- Turns the drive from an upright spline to a level axle, 1:1, while the two move 1.5 mm up and down against each other.
- Datum: where the upright axis crosses the axle's.
- Axle gear: nylon mitre gear, 16 teeth, module 0.8, 20 degrees, face 3 mm.
- Axle: 3 mm across, passing right under the part. A collar on it, 4.6 mm across, begins 3.85 mm from the upright axis.
- Dog: nylon, six splines 1 mm wide, 2.05 mm in radius at the root and 2.75 at the tip. Each spline ends in a point at the bottom. Its lower end is 3.2 mm up in the middle position.
- Housing: a round seat, 9.5 mm across, from 7.5 mm up to a ceiling at 8.25.
- The user pushes the parts together blind, at any angle.
- 72 N mm at a stall; greased; 100,000 a year.

Gear and spline socket share one axis and one torque, so I mould them as one piece. Acetal slides well on the nylon dog and meshes with the nylon gear.

The teeth mirror the axle's gear: 16 at module 0.8. At their mean radius of 5.3 mm a stall puts about 14 N on them.

A sleeve carries the splines down through the gear to 1.65 mm above the axle's centre, just clear of the axle. It is 7.5 mm across at the top and tapers to 3.7 mm in radius at its foot, which passes the axle's collar by 0.15 mm.

The slots are 1.2 mm wide and have 0.1 mm of play all round. At the top they flare until neighbouring slots meet in a ridge. A dog that arrives at any angle slides off the ridge into a slot.

A 9.2 mm stub turns in the housing's seat and keeps the gear upright. The mould's halves meet on the back cone of the teeth.

The model, in FreeCAD:

```python
"""Coupling. The upright bevel gear, whose splines slide on the drive dog. The origin lies on the axle."""

import math
import FreeCAD as App
import Part
from FreeCAD import Vector

DRAFT = 1
RUN = 0.2
AXLE_D = 3
SPLINES, SPLINE_W, SPLINE_R, SPLINE_POINT = 6, 1, (2.05, 2.75), 0.85  # pointed on dog and coupling, so that they meet at any angle
BEVEL_M, BEVEL_TEETH, BEVEL_FACE, BEVEL_BACK = 0.8, 16, 3, 8.1  # a pair of mitre gears
MITRE_HEEL = [BEVEL_M * (BEVEL_TEETH / 2 + side * 0.9 * math.sqrt(0.5)) for side in (1, -1)]  # radius and height of the teeth's outer tips
COUPLING_D = 7.5
COUPLING_STUB = 9.2
BACKLASH = 0.06
PRESSURE = math.radians(20)
ORIGIN, UP = Vector(0, 0, 0), Vector(0, 0, 1)


def lean(height, draft=DRAFT):
    return abs(height) * math.tan(math.radians(draft))


def post(d, z0, z1, draft=DRAFT):
    """A round boss, d across at z0 and narrowing to z1."""
    height = abs(z1 - z0)
    return Part.makeCone(d / 2, d / 2 - lean(height, draft), height, Vector(0, 0, z0), Vector(0, 0, z1 - z0))


def tooth_angle(teeth, module, shift, radius):
    """Half the angle that an involute tooth takes at that radius."""
    base = module * teeth / 2 * math.cos(PRESSURE)
    roll = math.acos(min(base / radius, 1))
    thickness = module * (math.pi / 2 + 2 * shift * math.tan(PRESSURE)) - BACKLASH
    return thickness / (module * teeth) + math.tan(PRESSURE) - PRESSURE - math.tan(roll) + roll


def mitre_gear():
    """A straight bevel gear of 45 degrees with its apex at the origin, its back toward +z and a tooth on +x."""
    cone, virtual, s = BEVEL_M * BEVEL_TEETH / math.sqrt(2), BEVEL_TEETH * math.sqrt(2), math.sqrt(0.5)
    toe, tip, root = 1 - BEVEL_FACE / cone, 0.9 * BEVEL_M, -1.25 * BEVEL_M
    at = lambda height, k=1.0: (k * s * (cone + height), k * s * (cone - height))
    profile = [(0, at(root, toe)[1]), at(root, toe), at(tip, toe), at(tip), at(cone - BEVEL_BACK / s), (0, BEVEL_BACK)]
    outline = Part.makePolygon([Vector(r, 0, z) for r, z in profile + profile[:1]])
    blank = Part.Face(outline).revolve(ORIGIN, UP, 360)
    blank.rotate(ORIGIN, UP, 180 / BEVEL_TEETH)  # the seam lies in a gap between teeth

    def flank(height, side, k):
        gap = math.pi / virtual - tooth_angle(virtual, BEVEL_M, 0, cone + height)
        r, z = at((cone + height) * math.cos(gap) - cone, k)
        return Vector(r, side * k * (cone + height) * math.sin(gap), z)

    ends = []
    for k in (toe - 0.1, 1.1):
        heights = (-0.7 * BEVEL_M, 0.15 * BEVEL_M, tip + 0.2)
        left, right = [[flank(h, side, k) for h in heights] for side in (-1, 1)]
        floor = Part.makePolygon([right[0], flank(root + 0.05, 1, k), flank(root + 0.05, -1, k), left[0]])
        ends.append(Part.Wire([
            Part.Arc(left[0], left[1], left[2]).toShape(),
            Part.LineSegment(left[2], right[2]).toShape(),
            Part.Arc(right[2], right[1], right[0]).toShape(),
            *floor.Edges,
        ]))
    gap = Part.makeLoft(ends, True, True)
    return blank.cut([gap.rotated(ORIGIN, UP, (i + 0.5) * 360 / BEVEL_TEETH) for i in range(BEVEL_TEETH)])


foot, point, half = AXLE_D / 2 + 0.15, BEVEL_BACK - SPLINE_POINT, (SPLINE_W + RUN) / 2
land, slot = (r + RUN / 2 for r in SPLINE_R)

coupling = mitre_gear()
coupling = coupling.cut(Part.makeCylinder(MITRE_HEEL[0], BEVEL_BACK - point, Vector(0, 0, point)))
coupling = coupling.multiFuse([
    post(COUPLING_STUB, point, BEVEL_BACK),
    post(COUPLING_D, point, foot, 0.5),
]).removeSplitter()

# the slots flare until they meet in a ridge on each land
section = [(-half, foot), (half, foot), (half, point), (half + SPLINE_POINT, BEVEL_BACK), (-half - SPLINE_POINT, BEVEL_BACK), (-half, point)]
outline = Part.makePolygon([Vector(0, y, z) for y, z in section + section[:1]])
spline = Part.Face(outline).extrude(Vector(slot + 1, 0, 0))
bore = Part.makeCylinder(land, BEVEL_BACK - foot, Vector(0, 0, foot))
bore = bore.multiFuse([spline.rotated(ORIGIN, UP, k * 360 / SPLINES) for k in range(SPLINES)])
bore = bore.common(Part.makeCylinder(slot, BEVEL_BACK - foot, Vector(0, 0, foot)))
coupling = coupling.cut(bore).removeSplitter()

result = coupling
Part.show(result)
```
